This part carries a spraying drone's folding rear arm on the frame's side wall. Datum is the hinge centre: x out of the wall, y aft, z up the hinge.

- Wall: flat, at x = -50. M6 bolt positions (y, z) are (-28, ±44), (14, ±44), (14, ±12), (-32, 0) and (-32, -20). Dowels of 8 mm stand 4 mm proud round (14, 12) and (-32, -20).
- Arm: 51.8 mm high over its bushes, on a 10 mm bolt. Open, it points 41° aft of x and stops on a face 52 mm from the hinge, 2 to 58 mm to its latch side.
- Latch pivot: a 6 mm bolt at (-9.8, 82.9), through a 52 mm long journal.

Full thrust is 400 N upward, 611 mm out from the wall and 525 mm aft of the hinge. Cables pass beside the hinge. It gets wet with chemicals. The other side's bolt pattern is this one with z reversed, and one part must serve both. We need 60,000 a year.

The thrust tips the fork off the wall with 400 N x 611 mm = 244 N m and twists it along the wall with 210 N m. Two cheeks on a 6.5 mm base carry this. The base is 104 mm tall, so the two lowest bolts hold the tipping with about 1.3 kN each. The dowels, 56 mm apart, can take the twist at 3.7 kN each without relying on friction.

I die-cast it in A380 and paint it. The cheeks stand 52 mm apart. They keep thick rims and a 7 mm boss at the hinge, are pocketed to a 6 mm web between them and faced to 5 mm round the latch pivot, and have three ribs each running down to the base. Their feet are cored from the back, which avoids a thick lump where cheek and base meet.

The cheeks' inner faces are milled and both pivots reamed in line, because the arm turns on them. The cheek ends form the open stop. Bolt holes and dowel seats are mirrored about the middle, so the same fork turned over fits the other side.

The model, in build123d:

```python
"""Rear fork."""

import math
from build123d import *

CUT = Mode.SUBTRACT
UP = (0, 0, 1)
SIDES = (1, -1)
FRONT, REAR = -1, 1
FRAME_SIDE = 6.0
BEAM_WALL = 4
STANDOFF = {FRONT: 36, REAR: 50}  # side wall to hinge bolt
OPEN = {FRONT: 30, REAR: 41}
SEAT_U = 52  # the root's flange meets the fork here
FORK_BASE, FORK_GAP, FORK_CHEEK, FORK_FACE, EAR_FACE, FORK_DRAFT = 6.5, 26, 35, 33, 31, 0.6
FORK_ROUND, FORK_RIM, FORK_WEB, FORK_BOSS, EAR_R = 4, 5.5, 32, 26, 10.5
FORK_RIBS = [(-10, 50, -12), (3, 50, -14), (23, 44, 24)]  # along the base, height there, reach
FORK_CORE = {FRONT: (-18, 23), REAR: (-36, 23)}  # along the base
FORK_HEEL, HEEL_DISH = (-38, -13), 1  # a front cheek's heel carries the arm's moment, and is only dished
WALL_BOLTS = {FRONT: [(-28, -44), (14, -44)], REAR: [(-28, 44), (14, 44), (-28, -44), (14, -44)]}  # along the fork's base, and up it
BEAM_BOLTS = {FRONT: [(-28, 44), (14, 44), (-4, 20.5), (10, 16)], REAR: [(14, 12), (14, -12), (-32, 0), (-32, -20)]}
DOWELS = {end: bolts[::3] for end, bolts in BEAM_BOLTS.items()}  # hollow, round the two bolts that stand furthest apart
DOWEL_L = 14
DOWEL_SLIP = 8.1
HINGE_D = 10
LEVER_PIVOT = (48, 69)
THROW = 1
LEVER_BOLT = (LEVER_PIVOT[0] - THROW, LEVER_PIVOT[1])


def tan(degrees):
    return math.tan(math.radians(degrees))


def turned(point, degrees):
    return tuple(Vector(*point[:2]).rotate(Axis.Z, degrees))[:2] + tuple(point[2:])


def rounded_path(corners, radii, closed):
    """Lines and tangent arcs through the corners."""
    stops = []
    for k, (p, r) in enumerate(zip(corners, radii)):
        if not r:
            stops.append((p, None, p))
            continue
        a, b = (corners[k - 1] - p).normalized(), (corners[(k + 1) % len(corners)] - p).normalized()
        half = math.radians(a.get_angle(b)) / 2
        stops.append((p + a * (r / math.tan(half)), p + (a + b).normalized() * (r / math.sin(half) - r), p + b * (r / math.tan(half))))
    edges = []
    for k, (start, middle, end) in enumerate(stops):
        if middle is not None:
            edges.append(Edge.make_three_point_arc(start, middle, end))
        following = stops[(k + 1) % len(stops)][0]
        if (closed or k < len(stops) - 1) and (following - end).length > 1e-5:
            edges.append(Edge.make_line(end, following))
    return Wire(edges)


def sketch(points, plane=Plane.XY):
    """A face through corners (x, y) or (x, y, radius)."""
    if sum(a[0] * b[1] - a[1] * b[0] for a, b in zip(points, [*points[1:], points[0]])) < 0:
        points = points[::-1]
    return Face(rounded_path([plane.from_local_coords(p[:2]) for p in points], [p[2] if len(p) > 2 else 0 for p in points], True))


def panel(x0, x1, y0, y1, r=0, plane=Plane.XY):
    return sketch([(x0, y0, r), (x1, y0, r), (x1, y1, r), (x0, y1, r)], plane)


def mirrored(points):
    """Closes an outline about its x axis."""
    return [*points, *((p[0], -p[1], *p[2:]) for p in points[::-1] if p[1])]


def rods(starts, along, length, d, taper=0.0, mode=Mode.ADD):
    """Round bosses or bores that narrow by the taper."""
    planes = [Plane(start, z_dir=along) for start in starts]
    add([Solid.make_cone(d / 2, d / 2 - length * tan(taper), length, p) if taper else Solid.make_cylinder(d / 2, length, p) for p in planes], mode=mode)


def rod(start, along, length, d, taper=0.0, mode=Mode.ADD):
    rods([start], along, length, d, taper, mode)


def hole(start, along, d, depth, **more):
    return {"at": tuple(Vector(start)), "along": tuple(Vector(along).normalized()), "d": d, "depth": depth, **more}


def dowel_seat(start, along, depth, size=DOWEL_SLIP):
    return hole(start, along, round(size - 0.2, 1), depth, ream=size)


def drill(holes):
    """Cuts drilled holes with their points; threads stand at the major diameter."""
    bores = []
    for h in holes:
        r, deep = h.get("ream", h["d"]) / 2, h["depth"]
        mouth = [(h["tap"] / 2, -1), (h["tap"] / 2, h["tap_depth"]), (r, h["tap_depth"])] if "tap" in h else [(r, -1)]
        profile = sketch([(0, -1), *mouth, (r, deep), (0, deep + r / tan(59))], Plane.XZ)
        bores.append(Plane(h["at"], z_dir=h["along"]) * Solid.revolve(profile, 360, Axis.Z))
    add(bores, mode=CUT)


def creases(part):
    """The edges at which two faces meet at an angle, from the rear forward."""
    normals = {}
    for face in part.faces():
        for edge in face.edges():
            normals.setdefault(edge, []).append(face.normal_at(edge @ 0.5))
    return ShapeList(edge for edge, n in normals.items() if n[0].get_angle(n[-1]) > 3).sort_by(lambda edge: (-round((edge @ 0.5).Y, 1), (edge @ 0.5).X))


def fork_outline(end):
    """A cheek: straight where the open arm's flange meets it, with a round ear for the lever."""
    back, (u, v) = FORK_BASE - STANDOFF[end], LEVER_BOLT
    mouth = [(SEAT_U - 4, -16, 14), (SEAT_U, 2, 10), (SEAT_U, v - EAR_R, 2), (u + EAR_R, v - 4, 8), (u + EAR_R, v + EAR_R, EAR_R), (u - EAR_R, v + EAR_R, EAR_R)]
    return sketch([(back, -38), (8, -26, 40), *(turned(p, OPEN[end]) for p in mouth), (back + 7, 64, 30), (back, 38)])


def fork_face(end, x):
    """The cast outside of a cheek."""
    return FORK_CHEEK - (x + STANDOFF[end]) * tan(FORK_DRAFT)


def fork_holes(end):
    both = lambda bolts: sorted({(-STANDOFF[end], y, s * z) for y, z in bolts for s in SIDES})  # turned over, it serves the other side
    seats = [dowel_seat(p, (1, 0, 0), DOWEL_L + 0.3 - BEAM_WALL - FRAME_SIDE) for p in both(DOWELS[end])]
    return [hole(p, (1, 0, 0), 6.6, FORK_BASE + 0.5) for p in both(WALL_BOLTS[end] + BEAM_BOLTS[end])] + seats


def fork_pivots(end):
    """Place, hole, and the spot faces' width and height, of the hinge bolt and of the lever's bolt."""
    return [((0, 0), HINGE_D + 0.05, 22, FORK_FACE), (turned(LEVER_BOLT, OPEN[end]), 6.05, 22, EAR_FACE)]


def fork_pockets(end):
    """They leave a cheek its rim, the feet of the ribs and the bosses of both bolts, which they dish for the spot faces."""
    with BuildSketch() as plan:
        add(Face(fork_outline(end).outer_wire().offset_2d(-FORK_RIM - 2)))
        for (x, y), *_ in fork_pivots(end):
            with Locations((x, y)):
                Circle(FORK_BOSS / 2 + 2, mode=CUT)
        add([panel(-60, 60 * (reach > 0), y - 4.2, y + 4.2) for y, _, reach in FORK_RIBS], mode=CUT)
    with BuildPart() as pockets:
        extrude([Pos(0, 0, FORK_WEB) * Face(face.outer_wire().offset_2d(2)) for face in plan.faces()], 30, dir=UP)
        fillet(pockets.edges().group_by(Axis.Z)[0], 1.8)
        for p, bore, _, face in fork_pivots(end):
            rod((*p, face + 0.5), UP, 30, round(bore) + 10)
    return pockets.solids()


end = REAR
machined = True

base = -STANDOFF[end]
with BuildPart() as fork:
    extrude(fork_outline(end), 40, both=True)
    extrude(sketch(mirrored([(x, fork_face(end, x)) for x in (base, 60)]), Plane.XZ), 100, both=True, mode=Mode.INTERSECT)
    fillet([e for e in creases(fork.part) if (e @ 0.5).X > base + FORK_BASE + 0.1], FORK_ROUND)
    add([half for pocket in fork_pockets(end) for half in (pocket, pocket.mirror(Plane.XY))], mode=CUT)
    loft([panel(ease - 40, 26.5 + ease, ease - 52, 52 - ease, 6, Plane.YZ.offset(base + x)) for x, ease in ((0, 0), (FORK_BASE, 0.4))])
    for s in SIDES:
        if end == FRONT:
            extrude(panel(*FORK_HEEL, s * (FORK_GAP + 0.5), s * (FORK_GAP + 8), 3, Plane.YZ.offset(base)), HEEL_DISH, taper=60, mode=CUT)
        extrude(panel(*FORK_CORE[end], s * (FORK_GAP + 2), s * (FORK_GAP + 6.5), 2, Plane.YZ.offset(base)), FORK_BASE - 0.5, taper=5, mode=CUT)  # cores the cheek's foot
        for y, high, reach in FORK_RIBS:
            loft([panel(y - w, y + w, s * 30, s * z, 0, Plane.YZ.offset(x)) for x, w, z in ((base + FORK_BASE, 1.8, high), (reach, 1, fork_face(end, reach) - 0.1))])
    stock = (0, 0) if machined else (1.2, 0.2)
    gap = [(base + FORK_BASE, FORK_GAP - stock[0]), (60, FORK_GAP - stock[1])]
    extrude(sketch(mirrored(gap), Plane.XZ), 100, both=True, mode=CUT)
    if machined:
        for p, d, spot, face in fork_pivots(end):
            for s in SIDES:
                rod((*p, 0), (0, 0, s), 40, d, mode=CUT)
                rod((*p, s * face), (0, 0, s), 10, spot, mode=CUT)
        drill(fork_holes(end))

result = fork.part
```
